- This is the left half of a toy dinosaur's lower jaw. A spring holds the jaw open and a child's thumb shuts it. The right half meets it on the middle plane. It has sockets 4.2 across and 0.9 deep for this half's screw bosses, at (-47, -25) and (-25, -20), and the screws' heads bear in it 2.4 from that plane.
- Datum: the pivot axis on the middle plane; positions are (rearward, up) in mm, jaw open.
- Skull: a flat pad 17.05 from the middle plane has a 5.45 bore at the pivot, going inward to 13. A curved slot, 5.7 wide at radius 8.8 below the pivot, allows 15° of closing.
- The skull's nape, 16.8 to each side, stands between the jaw's rear arms. A mask covers the pivot from 22.2 outward.
- Neck: the head turns 15° each way on the torso's neck, about an axis through (0.5, -17) that leans 30° forward. The neck is about 16 in radius there and widens downward.
- Lower teeth: a plate 1.3 thick, held between the halves. Its underside passes through (-57, -21), 3.6 behind the front of the teeth, and rises 12° rearward. Edge tabs lie 3 to 7 and 16 to 21 along it from that point, up to 8.1 and 11.6 from the middle.
- Load: 25 N down at the chin, 65 from the pivot; a fall of 850 mm.
- 100,000 a year.

The load on the stop decides the pegs. With 25 N at the chin, the stop sees 25 x 65 / 8.8 = 185 N, or 92 N for each half. I make pivot and stop pegs alike, 5.2 mm across with a 1.9 mm core. The skull's pad bears them about 1.6 mm from their roots, so bending is 92 x 1.6 / 13.6 = 11 MPa, which ABS takes easily. The pegs reach ABS's 40 MPa at about 90 N on the chin. A fall of 850 mm can bring more, so whole toys with moulded jaws must still be dropped on the chin from that height before release.

Both pegs point inward and are moulded on the half, so the jaw needs no separate axle and the mouth stays clear. The wall behind them is 2.2 mm thick; the chin has 1.6 mm. The rear is open, to swing past neck and nape.

The halves close on two 2 x 6 mm screws, whose bosses are in this half. Pockets with 0.1 mm of play take the tabs of the teeth, which are trapped as the jaw is shut. Three small raised tabs on the cheek are for looks.

The part in build123d (millimetres):

```python
"""Jaw left. The origin is the toy's, not the pivot: the pivot lies at x = -63, z = 129, and the middle plane is y = 0. The snout points to -x, the left side to -y."""

import math
from collections import namedtuple
from build123d import *

WALL = 1.6
Screw = namedtuple("Screw", "d length head")
SMALL = Screw(2, 6, 3.8)
SPIGOT, SEAT = 0.8, 2.4  # a boss reaches this far past a seam; a screw's head bears this far before it
NECK = (-62.5, 112)
NECK_LEAN = 30
JAW_PIVOT = (-63, 129)
JAW_PEG_D, JAW_STOP_R, JAW_STOP_AT = 5.2, 8.8, 267  # pivot and stop are alike
JAW_INSIDE = 17.3
TAB_PLAY = 0.1
CHIN = [(-127, 116, 0.5), (-126, 106), (-119, 100), (-110, 97, 2), (-101, 101, 2), (-85, 99.5), (-76, 103, 1), (-72, 118, 1), (-78, 135, 1), (-100, 130, 1)]
CHIN_FACE = [(-122, 114), (-121, 108), (-116, 106), (-108, 106), (-100, 108), (-88, 106), (-82, 108), (-80, 119), (-83, 131), (-100, 128)]
CHIN_SIDE, CHIN_BEVEL = (7.6, -120, 110, 0.26, 0.03), [3.5, 4, 5, 6.5, 7, 7, 6, 4, 2, 2]
JAW_LIP = [(-129.5, 113, 0.5), (-127.5, 107, 1), (-120, 106), (-99, 109, 1), (-88, 120, 1), (-93, 128, 1), (-118, 119, 1)]
JAW_LIP_FACE = [(-123.5, 112), (-123, 108.5), (-119, 107.5), (-100, 110.5), (-90, 120), (-94, 126), (-118, 117)]
JAW_LIP_SIDE, JAW_LIP_BEVEL = (8.8, -120, 110, 0.29, 0), [4.5, 4.5, 2, 2, 2, 2, 2]
JOWL = [(-97, 123, 0.6), (-77, 103.8, 1), (-69, 110), (-61, 118, 1), (-57.5, 127), (-58.5, 138, 1), (-93, 138, 1)]
JOWL_FACE = [(-89, 123), (-76, 110), (-71, 113), (-64, 120), (-60, 127), (-61, 135), (-82, 135)]
JOWL_SIDE, JOWL_BEVEL = (19.4, -85, 120, 0.1, 0), [4, 4, 3, 2, 1.5, 1.5, 2]
JOWL_TABS, JOWL_TAB_L, JOWL_TAB_W, JOWL_TAB_T, JOWL_TAB_AT = [(-90.5, 116.7), (-85.5, 111.9), (-80.8, 107.5)], 5, 2.6, 0.9, 46
JAW_RIM = [(-140, 110, 1), (-121, 110.5), (-108, 113), (-99, 118.5), (-92, 126), (-83, 133, 0.5), (-73.5, 133, 0.5), (-71.5, 132, 0.5), (-54, 132, 0.5), (-54, 150, 1), (-140, 150, 1)]
JOWL_T = 2.2  # it carries the jaw's peg
JAW_SCREWS = [(-110, 104, 4.2), (-88, 109, 10)]  # x, z and depth of the hole in this half; the screws go in from the right half
MOUTH_FLOOR, MOUTH_TILT, FLOOR_T = (-120, 108), 12, 1.3
LOWER_GUM = [(-3.6, 2.2), (0.5, 5.3), (12, 8.3), (27, 12)]
FLOOR_TABS = [(3, 7), (16, 21)]
ARM_PEG_D = 5
ARM_RING_CORD = 1.5
SIDE = Plane.XZ  # the side view: outlines in x and z, heights toward the toy's left
PLAN = Plane.XY


def slope(degrees):
    return math.tan(math.radians(degrees))


def polar(radius, degrees, centre=(0, 0)):
    return centre[0] + radius * math.cos(math.radians(degrees)), centre[1] + radius * math.sin(math.radians(degrees))


def rect(x0, x1, y0, y1, *r):
    return [(x0, y0, *r), (x1, y0, *r), (x1, y1, *r), (x0, y1, *r)]


def both_sides(half):
    """An outline that is symmetric about y = 0, from its one half."""
    return [*half, *((p[0], -p[1], *p[2:]) for p in reversed(half) if p[1])]


def inset(outline, by):
    """The outline with every side moved inward."""
    points = [Vector(p[0], p[1]) for p in outline]
    hand = math.copysign(1, sum(a.cross(b).Z for a, b in zip(points, points[1:] + points[:1])))
    normals = [Vector(0, 0, hand).cross(b - a).normalized() for a, b in zip(points, points[1:] + points[:1])]
    moved = [p + (m + n) * (by / max(1 + m.dot(n), 0.3)) for p, m, n in zip(points, normals[-1:] + normals, normals)]
    return [(q.X, q.Y, *p[2:]) for q, p in zip(moved, outline)]


def stretches(points, outline):
    """The poles of a closed line that curves round each point. Where the outline gives a third figure, it runs straight and turns a corner of about that radius."""
    runs = []
    for p, q, a, b in zip(points, points[1:] + points[:1], outline, outline[1:] + outline[:1]):
        start = min(a[2] / math.dist(a[:2], b[:2]), 0.4) if len(a) > 2 else None
        end = 1 - min(b[2] / math.dist(a[:2], b[:2]), 0.4) if len(b) > 2 else None
        runs.append((p + (q - p) * (start or end or 0.5), p + (q - p) * (end or start or 0.5), start and end))
    poles = []
    for before, p, (start, end, straight) in zip(runs[-1:] + runs, points, runs):
        poles += [(before[1], p, start), *([(start, end)] if straight else [])]
    return poles


def loop(points, outline):
    return Wire([Edge.make_bezier(*poles) if len(poles) > 2 else Edge.make_line(*poles) for poles in stretches(points, outline)])


def height(top, p):
    """top is a height, or a sloping plane: (height at u and v, u, v, rise along u, rise along v)."""
    return top[0] + top[3] * (p[0] - top[1]) + top[4] * (p[1] - top[2]) if isinstance(top, tuple) else top


def pad(foot, top, crown=0, edge=0, wall=0, base=-2, waist=None, rounded=False, draft=1.5, at=SIDE):
    """A sculpted boss: it rises from its foot, by way of its waist, to a flat crown (an outline, or an inset).
    The last `edge` of its height is a bevel, or is rounded. With `wall` it is the room inside; a negative wall grows it."""
    def ring(outline, below, more=0):
        heights = [height(top, p) - d for p, d in zip(outline, below)]
        return [Vector(*p[:2], height(top, p) - d) for p, d in zip(inset(outline, more + slope(draft) * (max(heights) - max(base, 0))), below)]

    count, waist = len(foot), waist or foot
    depth = edge if isinstance(edge, list) else [edge] * count
    rings = [[Vector(*p[:2], base) for p in inset(foot, wall + slope(draft) * min(base, 0))]]
    rings.append(ring(waist, [d + wall * (0.4 if d else 1) for d in depth], wall))
    if edge:
        rings.append(ring(crown if isinstance(crown, list) else inset(waist, crown), [wall] * count, wall * (0.3 if rounded else 0.4)))
    if not rounded:
        return Solid.make_loft([at * loop(r, foot) for r in rings], ruled=True)
    low, belt, high = rings
    knee = [b + (b - a) * (0.9 * (c.Z - b.Z) / (b.Z - a.Z)) for a, b, c in zip(low, belt, high)]
    patches = [Face.make_bezier_surface([list(poles) for poles in net]) for band in ((low, belt), (belt, knee, high)) for net in zip(*(stretches(r, foot) for r in band))]
    return at * Solid(Shell([*patches, Face(loop(low, foot)), Face(loop(high, foot))]))


def prism(outline, h0, h1, draft=0.7, at=SIDE):
    """A straight-sided block that narrows from h0 to h1."""
    ends = ((outline, h0), (inset(outline, slope(draft) * abs(h1 - h0)), h1))
    return Solid.make_loft([at * Wire.make_polygon([(*p[:2], h) for p in points]) for points, h in ends], ruled=True)


def turned(profile, centre=(0, 0), at=PLAN):
    """A round body from its profile of (radius, height)."""
    return at * (Pos(*centre) * Solid.revolve(Face(Wire.make_polygon([(r, 0, h) for r, h in profile])), 360, Axis.Z))


def post(centre, d, h0, h1, draft=0.7, at=SIDE, tip=0):
    """A boss or core pin of diameter d at h0 that narrows toward h1; `tip` chamfers that end."""
    r, way = d / 2 - slope(draft) * abs(h1 - h0), math.copysign(1, h1 - h0)
    return turned([(0, h0), (d / 2, h0), *([(r, h1 - way * tip), (r - tip, h1)] if tip else [(r, h1)]), (0, h1)], centre, at)


def block(x0, x1, y0, y1, z0, z1):
    return Solid.make_box(x1 - x0, y1 - y0, z1 - z0, Plane((x0, y0, z0)))


def united(*solids):
    whole = solids[0]
    for solid in solids[1:]:
        whole = whole.fuse(solid)
    return whole


def right_side():
    return block(-200, 250, 0, 100, -50, 250)


def pillar(centre, screw, h0, h1, at=SIDE):
    """A boss for a thread-forming screw, with its mouth at h0."""
    return post(centre, 2 * screw.d - 0.1, h0, h1, -1.2, at)


def pilot(centre, screw, h0, h1, at=SIDE):
    """The cored hole of such a boss, with a lead-in."""
    way, r = math.copysign(1, h1 - h0), 0.41 * screw.d
    return turned([(0, h0 - way), (r + 0.3, h0 - way), (r + 0.3, h0), (r, h0 + 0.4 * way), (r - slope(1.1) * abs(h1 - h0), h1), (0, h1)], centre, at)


def well(centre, screw, at=SIDE):
    """The way in for a screw that closes two shells: the well for its head, its hole, and the socket for the other shell's boss."""
    r, socket = screw.head / 2 + 0.2, screw.d + 0.1
    return turned([(0, -1), (socket + 0.1, -1), (socket, SPIGOT + 0.1), (screw.d / 2 + 0.1, SPIGOT + 0.1), (screw.d / 2 + 0.1, SEAT), (r, SEAT), (r + 0.7, SEAT + 35), (0, SEAT + 35)], centre, at)


def closing_bosses(places, screw, wells, at=SIDE):
    """Inside one shell the screws' wells, inside the other their bosses."""
    return [post(p[:2], screw.head + 2.7, -4, 35, -1.2, at) if wells else pillar(p[:2], screw, -4, 35, at) for p in places]


def close_up(places, screw, wells, at=SIDE):
    """Cuts the wells, or adds the bosses' spigots and cores their holes. A place is (x, z, depth of the hole)."""
    if wells:
        add([well(p[:2], screw, at) for p in places], mode=Mode.SUBTRACT)
    else:
        add([post(p[:2], 2 * screw.d - 0.02, 0.5, -SPIGOT, 1, at, tip=0.25) for p in places])
        add([pilot(p[:2], screw, -SPIGOT, p[2], at) for p in places], mode=Mode.SUBTRACT)


def leaning(origin, degrees):
    return Plane((origin[0], 0, origin[1]), x_dir=Vector(1, 0, 0).rotate(Axis.Y, -degrees), z_dir=Vector(0, 0, 1).rotate(Axis.Y, -degrees))


NECK_PLANE = leaning(NECK, NECK_LEAN)
MOUTH_PLANE = leaning(MOUTH_FLOOR, MOUTH_TILT)


def raised(side, by):
    return (side[0] + by, *side[1:])


def edge_tabs(gum, spans, v0, v1, more, at):
    """Tabs that stand out from a row of teeth; with `more`, their pockets."""
    width = lambda u: next(a[1] + (b[1] - a[1]) * (u - a[0]) / (b[0] - a[0]) for a, b in zip(gum, gum[1:]) if a[0] <= u <= b[0]) + 1.1 + more
    return [prism(both_sides([(a - more, width(a)), (b + more, width(b))]), v0 - more, v1 + more, 0, at) for a, b in spans]


def floor_seat():
    return united(prism(inset(both_sides(LOWER_GUM[:2]), -TAB_PLAY), -TAB_PLAY, 8, 0, MOUTH_PLANE), *edge_tabs(LOWER_GUM, FLOOR_TABS, 0, FLOOR_T, TAB_PLAY, MOUTH_PLANE))


JAW_PEGS = [JAW_PIVOT, polar(JAW_STOP_R, JAW_STOP_AT, JAW_PIVOT)]


def jaw_bodies(wall=0):
    return [pad(CHIN, CHIN_SIDE, CHIN_FACE, CHIN_BEVEL, wall, base=-2 - wall / 2), pad(JOWL, JOWL_SIDE, JOWL_FACE, JOWL_BEVEL, wall * JOWL_T / WALL, base=-2.3 - wall / 2)]


def neck_room():
    return [turned([(0, -12), (19.5, -12), (17.4, 0), (17.4, 12), (0, 12)], at=NECK_PLANE), prism([(-76, 112), (-50, 106), (-50, 140), (-76, 140)], -5, JAW_INSIDE, 1)]


def o_ring(bore, cord):
    with BuildPart() as ring:
        Torus((bore + cord) / 2, cord / 2)
    return ring.part


def make_shoulder_ring():
    return o_ring(ARM_PEG_D, ARM_RING_CORD)


ring = make_shoulder_ring()
right = False

with BuildPart() as jaw:
    add(united(*jaw_bodies(), pad(JAW_LIP, JAW_LIP_SIDE, JAW_LIP_FACE, JAW_LIP_BEVEL, base=-1.7)))
    for place in JOWL_TABS:
        corners = [polar(v * JOWL_TAB_W / 2, JOWL_TAB_AT + 90, polar(u * JOWL_TAB_L / 2, JOWL_TAB_AT, place)) for u, v, _ in rect(-1, 1, -1, 1, 0)]
        add(pad([(*p, 0.3) for p in corners], raised(CHIN_SIDE, JOWL_TAB_T), base=12, draft=2))
    add(united(*jaw_bodies(WALL)).cut(*closing_bosses(JAW_SCREWS, SMALL, right)), mode=Mode.SUBTRACT)
    add(pad(JAW_RIM, 40, base=-5, draft=0.6), mode=Mode.SUBTRACT)
    # Open behind, for the neck and the nape
    for room in neck_room():
        add(room, mode=Mode.SUBTRACT)
    add(right_side(), mode=Mode.SUBTRACT)
    for place in JAW_PEGS:
        add([post(place, JAW_PEG_D + 0.7, 19.8, JAW_INSIDE, 2), post(place, JAW_PEG_D, JAW_INSIDE + 0.5, 14.3, 0, tip=0.3)])
        add(post(place, 1.9, 14, 19, 1.2), mode=Mode.SUBTRACT)
    add(floor_seat(), mode=Mode.SUBTRACT)
    close_up(JAW_SCREWS, SMALL, right)
    if right:
        mirror(about=Plane.XZ, mode=Mode.REPLACE)

result = jaw.part
```
